A gear motor that drives an underwater grabber needs a dry housing. Measure from the front mouth.

- Motor: 25 mm across and 60 mm long, with a 7 mm boss 2.5 mm high and two M3 threads on a 17 mm circle in its front face. That face sits at 44 mm. Its M6 screw reaches forward to 24 mm.
- A nut 10.5 mm across travels on the screw, back to 39 mm.
- Both ends, 128 mm apart, are closed by screwed plugs: M31 × 1 thread to 7 mm, then a 28.6 mm land to 16 mm with a 2 mm O-ring in a groove of 25.5 mm root, about 12 mm in.
- A sleeve of 35.3 mm bore clamps the outside between 78 and 130 mm.
- The motor's reaction is up to 0.3 N m and 600 N along the axis.
- 3.07 MPa outside, salt water. 60 a year.

The motor has to be held from its front face, yet both ends must stay open for assembly. So the can is bored from each end and leaves a 4 mm wall between, from 40 to 44 mm. The motor goes in from behind; two M3 screws enter from the front. A 7.2 mm hole in the wall centres its boss and passes the lead screw. The nut stops 1 mm short of the wall.

The outside is 34.925 mm (1 3/8 inch) 6061-T6 bar, which slides into the clamp as it comes. The main bores are 27 mm, 1 mm clear of the motor all round.

Both mouths are the same: M31 × 1, then a 28.7 mm sealing bore to 17 mm. The ring is squeezed 20%, and at 29.5 mm across it passes the thread untouched.

Wall stress at the seal is 2 × 3.07 × 17.46² / (17.46² − 14.35²) = 19 MPa. Anodising protects the outside and the seals' seats.

CAD program (CadQuery, mm):

```python
"""Grabber can. A tube with a wall across it, to which the gear motor is screwed."""

import cadquery as cq

CLEAR = {2: 2.4, 2.5: 2.9, 3: 3.4, 4: 4.5, 5: 5.5}  # clearance holes
CAN_D, CAN_L = 34.925, 128
CAN_THREAD, CAN_THREAD_L, CAN_SEAL_D, CAN_SEAL_L, CAN_BORE, CAN_WALL_Z = 31, 7, 28.7, 17, 27, (-44, -40)
GEARMOTOR_HOLES = 17
GEARMOTOR_BOSS = (7, 2.5)


def screw_mouth(thread, thread_l, seal, seal_l, inside):
    """A mouth with a 1 mm pitch thread and a sealing bore behind it, from z = 0 inward."""
    return [(thread / 2, 0), (thread / 2, -thread_l - 2), (thread / 2 - 0.55, -thread_l - 2), (seal / 2, -thread_l - 3.6), (seal / 2, -seal_l), (inside / 2, -seal_l - 1)]


CAN_MOUTH = screw_mouth(CAN_THREAD, CAN_THREAD_L, CAN_SEAL_D, CAN_SEAL_L, CAN_BORE)
CAN_NECK = GEARMOTOR_BOSS[0] + 0.2

rear = [(r, -CAN_L - z) for r, z in CAN_MOUTH]
can = (
    cq.Workplane("XZ")
    .polyline([(CAN_D / 2, 0), *CAN_MOUTH, (CAN_BORE / 2, CAN_WALL_Z[1]), (CAN_NECK / 2, CAN_WALL_Z[1]), (CAN_NECK / 2, CAN_WALL_Z[0]), (CAN_BORE / 2, CAN_WALL_Z[0]),
               *reversed(rear), (CAN_D / 2, -CAN_L)])
    .close()
    .revolve(360, (0, 0), (0, 1))
)
screw_holes = (
    cq.Workplane("XY", origin=(0, 0, CAN_WALL_Z[0]))
    .pushPoints([(GEARMOTOR_HOLES / 2, 0), (-GEARMOTOR_HOLES / 2, 0)])
    .circle(CLEAR[3] / 2)
    .extrude(CAN_WALL_Z[1] - CAN_WALL_Z[0])
)

result = can.cut(screw_holes)
```
